A drone's tail panel has thin plastic skins that would buckle without something light behind them. This piece fills one half of the panel's thickness, from its middle plane to one skin; its counterpart fills the other. Spanwise it lies between ribs at 50 and 433 mm from the aircraft's centre line, and the trailing edge is the datum for the chord. A wooden spar ends 52 mm forward. The skin's inside stands at most 12.8 mm off the middle plane at the root and 7.3 mm at the tip, and the chord shrinks from 238 to 104 mm. An 8 mm carbon tube lies in the middle plane at 74 mm and ends at 330 mm of span. Servo leads come out at the root, 90 mm forward, from a box of 53 × 65 mm, tilted 3° along the chord and centred at 80 mm of span and 125 mm of chord. Resin fills the very nose. 80 a year.

Foam keeps the skins apart at almost no weight, and a router cuts it from a block without a mould.

The flat side lies on the panel's middle plane, so the block stays flat on the table while the curved side is cut. The section tapers in straight lines from root to tip. The faces towards skin, ribs and spar leave 0.1 mm for glue.

A half-round groove, 8.2 mm wide, takes half of the carbon tube and stops just past its end. A second one, 10 mm wide, leads the servo's wires from the root to the box. The box gets an opening right through, 53.3 × 67 mm, so that it can be bonded to the foam all round.

At the root the core stops about 5 mm short of the skin's nose, because foam would crumble at such a thin edge; the resin there bonds both skins to each other. The section is symmetrical, so the same core serves above in one panel and below in the other.

The part in FreeCAD (millimetres):

```python
"""Tail core A. The tail's section is symmetric, so each panel takes one core of each hand."""

import math

import FreeCAD as App
import Part
from FreeCAD import Vector

SKIN = 1.1
BOND = 0.1
RIB_T = 4


class TAIL:
    root = 46
    tip = 437
    span = 445
    root_chord = 255
    tip_chord = 100
    upper = 0.04
    lower = 0.04
    spar_y = 74
    spar_d = 8
    spar_to = 330
    lead_to = 80
    arm_x = 99
    tilt = 3


HINGE_Y = 42
REAR_SPAR = (43, 52)
SPAR_HALF = 6.5
LEAD_Y = 90
LEAD_D = 10
CORE_NOSE = 0.11
GROOVE_PLAY = 0.2
ROD_L = 75
BOX_X = (-45, 8)
BOX_Y = (-24, 41)
X = Vector(1, 0, 0)


def curve_from(points, u):
    """Control points of a Bezier curve from u on."""
    points, rest = [Vector(p) for p in points], []
    while points:
        rest.append(points[-1])
        points = [a + (b - a) * u for a, b in zip(points, points[1:])]
    return rest[::-1]


def chord(panel, x):
    return panel.root_chord + (panel.tip_chord - panel.root_chord) * abs(x) / panel.span


def foil(panel, x, side, inset=0.0, gap=0.0):
    """Control points of one side of the section at x, from the nose back to the rear spar; gap keeps it off the parting and the spar."""
    back = REAR_SPAR[1]
    run, base = chord(panel, x) - back, SPAR_HALF - inset
    rise = run * (panel.upper if side > 0 else panel.lower)
    points = [
        (back + run - inset, gap),
        (back + run - inset, base + 0.9 * rise),
        (back + 0.62 * run, base + 1.75 * rise),
        (back + 0.3 * run, base + 0.62 * rise),
        (back + gap, base),
    ]
    return [Vector(x, y, side * z) for y, z in points]


def between_ribs(panel):
    return panel.root + RIB_T + BOND, panel.tip - RIB_T - BOND


def box_place(panel):
    """The servo's axis in the plane of its arm, one rod's length ahead of the hinge."""
    hinge = App.Placement(Vector(panel.arm_x, HINGE_Y, 0), App.Rotation(X, panel.tilt))
    return hinge.multVec(Vector(0, ROD_L, 0))


def servo_window(panel):
    """Middle and size of the opening for the servo's box."""
    return (panel.arm_x + sum(BOX_X) / 2, box_place(panel).y + sum(BOX_Y) / 2), (BOX_X[1] - BOX_X[0] + 0.3, BOX_Y[1] - BOX_Y[0] + 2), 3.2


def window_prism(panel):
    (x, y), (length, width), r = servo_window(panel)
    prism = Part.makeBox(length, width, 80, Vector(x - length / 2, y - width / 2, -40))
    upright = [e for e in prism.Edges if e.BoundBox.ZLength > 79]
    return prism.makeFillet(r, upright)


def core_curve(panel, x, side):
    """The core ends short of the nose, which is filled with resin."""
    return curve_from(foil(panel, x, side, SKIN + BOND, BOND), CORE_NOSE)


def grooves(panel):
    """Place, diameter and end of the grooves for the spar and the leads."""
    return [(panel.spar_y, panel.spar_d + GROOVE_PLAY, panel.spar_to), (LEAD_Y, LEAD_D, panel.lead_to)]


def groove_cutter(y, d, end, side):
    """A round bar along X with a rounded end."""
    r = d / 2 - 0.02
    bend = r * math.sqrt(0.5)
    a = Vector(0, y, 0)
    b = Vector(0, y, -side * d / 2)
    c = Vector(end + 0.02, y, -side * d / 2)
    middle = Vector(end + 0.02 + bend, y, -side * (0.02 + bend))
    e = Vector(end + d / 2, y, -side * 0.02)
    f = Vector(end + d / 2, y, 0)
    profile = Part.Wire([
        Part.makeLine(a, b),
        Part.makeLine(b, c),
        Part.Arc(c, middle, e).toShape(),
        Part.makeLine(e, f),
        Part.makeLine(f, a),
    ])
    return Part.Face(profile).revolve(a, X, 360)


panel = TAIL
side = 1

ends = []
for x in between_ribs(panel):
    curve = core_curve(panel, x, side)
    bezier = Part.BezierCurve()
    bezier.setPoles(curve)
    corners = [curve[-1], Vector(x, curve[-1].y, 0), Vector(x, curve[0].y, 0), curve[0]]
    ends.append(Part.Wire([bezier.toShape()] + [Part.makeLine(a, b) for a, b in zip(corners, corners[1:])]))
foam = Part.makeLoft(ends, True, True)
for y, d, end in grooves(panel):
    foam = foam.cut(groove_cutter(y, d, end, side))
foam = foam.cut(window_prism(panel))

result = foam.removeSplitter()
Part.show(result)
```
